Inside a robot's plastic head, one part ties floor, rear lid and display electronics to the neck.

Datum: inner face of the head's floor, z 0; x forward from the plane where the lid's screw seats bear.
- That plane leans forward 0.6° from square to the floor.
- Neck: four M5 screws come up through the floor at x 42 and 106, y ±38. Cables rise through a 25 mm hole at x 74.
- Lid: four M4 screws from behind, y ±58, z 39 and 159.
- Display driver board: 90 × 60 mm, M3 holes on 82 × 52, centred at z 99, behind the plane. Its cable comes from the front through a 25 mm grommet at z 29.
- A flat cable passes over the top; the roof is at z 197.
- The display limits the floor to x 130.
- Load: a child's 50 N, 173 mm above the floor.
- 3,000 a year.

Two planes nearly square to each other carry all the fixings, so the part is an angle: 2 mm aluminium 5052, laser-cut with one bend. The bend is closed to 89.4°, so that the lid's seats bear flat.

The floor leg is 121 mm long and 144 mm wide. It lies on the plastic floor and clamps it to the neck, so the neck screws pull on metal. The child's push makes 50 × 173 = 8,650 N mm; over the 64 mm between screw rows that is 68 N a screw. Pressed-in M5 nuts take it, so that nobody has to hold a nut inside the head.

The upright ends about 175 mm above the floor, which leaves some 20 mm under the roof for the flat cable. It has M4 nuts for the lid, and holes for the driver board's standoffs and the grommet.

The cable opening in the floor leg is 31 mm across, 3 mm wider all round than the hole below, which keeps the leads off the sheet's edge.

CAD program (build123d, mm):

```python
"""Head frame, in the head's own axes: the brief's x 0, z 0 lies at x 27, z 3.3 here, and the floor rises forward from there by 0.6 degrees."""

import math
from build123d import *

HIGH = (Align.CENTER, Align.CENTER, Align.MAX)
SIDES = (-1, 1)  # right, left
WALL, THIN_WALL = 3, 2.5  # large and small mouldings
DEEP_DRAFT = 0.6
LIGHT = 2
BOARD_T = 1.6
CLINCH = {4: (5.4, 7.9, 2), 5: (6.4, 8.7, 2)}  # self-clinching nut: hole, body, height
STANDOFF_D = 4.2  # hole of an M3 self-clinching standoff
SHORT_STANDOFF = 8
GROMMET_D = 25
GROMMET_RIM = 31
NECK_BORE_X, HEAD_SCREW_PITCH = -40, (64, 76)
HEAD_BACK, HEAD_LOW = -141, 752
SPINE_X, SPINE_W, SPINE_TOP, SPINE_FRONT = 27, 144, 178, 148  # head frame
LID_SCREW_PITCH, DRIVER_Z, SPINE_GROMMET_Z = (116, 120), 102, 32
DRIVER_HOLES = (82, 52)


def tan(degrees):
    return math.tan(math.radians(degrees))


def outline(corners, plane=Plane.XY):
    """A face through corners (x, y) or (x, y, radius)."""
    points = [tuple(c[:2]) for c in corners]
    turn = sum(a[0] * b[1] - a[1] * b[0] for a, b in zip(points, points[1:] + points[:1]))
    with BuildSketch(plane, mode=Mode.PRIVATE) as sketch:
        Polygon(*(points if turn > 0 else points[::-1]), align=None)
        for x, y, *radius in corners:
            if radius and radius[0]:
                fillet(sketch.vertices().sort_by_distance((x, y, 0))[0], radius[0])
    return sketch.sketch


def folded(points, t, plane):
    """The section of a bent sheet: one of its faces runs through the points, and the metal lies to their left."""
    ways = [(Vector(b) - Vector(a)).normalized() for a, b in zip(points, points[1:])]
    near, far = [], []
    for point, before, after in zip(points, ways[:1] + ways, ways + ways[-1:]):
        across = Vector(-before.Y - after.Y, before.X + after.X) * (t / (1 + before.dot(after)))
        turn = before.cross(after).Z
        radii = (0, 0) if abs(turn) < 1e-6 else (2 * t, t) if turn > 0 else (t, 2 * t)
        near.append((*point, radii[0]))
        far.append((point[0] + across.X, point[1] + across.Y, radii[1]))
    return outline(near + far[::-1], plane)


def grid(pitch):
    return [(a * pitch[0] / 2, b * pitch[1] / 2) for a in SIDES for b in SIDES]


def facing(point, way):
    """A place at the point whose z points that way."""
    return Plane(point, z_dir=way).location


def pierce(places, d, depth):
    """Holes from each place, along its -z."""
    with Locations(*[p * Pos(0, 0, 0.5) for p in places]):
        Cylinder(d / 2, depth + 1, align=HIGH, mode=Mode.SUBTRACT)


DOWN = (0, 0, -1)
ASTERN = (-1, 0, 0)
POST_TOP = HEAD_LOW - THIN_WALL
NECK_SCREWS = [facing((NECK_BORE_X + x, y, POST_TOP - LIGHT), DOWN) for x, y in grid(HEAD_SCREW_PITCH)]
HEAD = Pos(HEAD_BACK, 0, HEAD_LOW) * Rot(0, DEEP_DRAFT, 0)  # tipped by its draft, so that its floor is level
IN_HEAD = HEAD.inverse()  # what follows is in the head's frame
NECK_SEATS = [IN_HEAD * p * Pos(0, 0, -LIGHT - THIN_WALL) for p in NECK_SCREWS]
NECK_BORE = IN_HEAD * Pos(NECK_BORE_X, 0, HEAD_LOW + WALL + LIGHT)
LID_SEATS = [facing((SPINE_X - THIN_WALL, y, DRIVER_Z + z), ASTERN) for y, z in grid(LID_SCREW_PITCH)]
DRIVER = Plane((SPINE_X + LIGHT - SHORT_STANDOFF, 0, DRIVER_Z), (0, -1, 0), ASTERN).location  # just under the lid
SPINE_GROMMET = facing((SPINE_X, 0, SPINE_GROMMET_Z), ASTERN)
DRIVER_SCREWS = [DRIVER * Pos(x, y, BOARD_T) for x, y in grid(DRIVER_HOLES)]

floor = [(x, (IN_HEAD * Pos(HEAD_BACK, 0, HEAD_LOW + WALL)).position.Z + x * tan(DEEP_DRAFT)) for x in (SPINE_X, SPINE_FRONT)]
with BuildPart() as frame:
    extrude(folded([(SPINE_X, SPINE_TOP), *floor], LIGHT, Plane.XZ), SPINE_W / 2, both=True)
    pierce(NECK_SEATS, CLINCH[5][0], WALL + LIGHT)
    pierce([NECK_BORE], GROMMET_RIM, LIGHT)
    pierce(LID_SEATS, CLINCH[4][0], THIN_WALL + LIGHT)
    pierce(DRIVER_SCREWS, STANDOFF_D, SHORT_STANDOFF + BOARD_T)
    pierce([SPINE_GROMMET], GROMMET_D, LIGHT)

result = frame.part
```
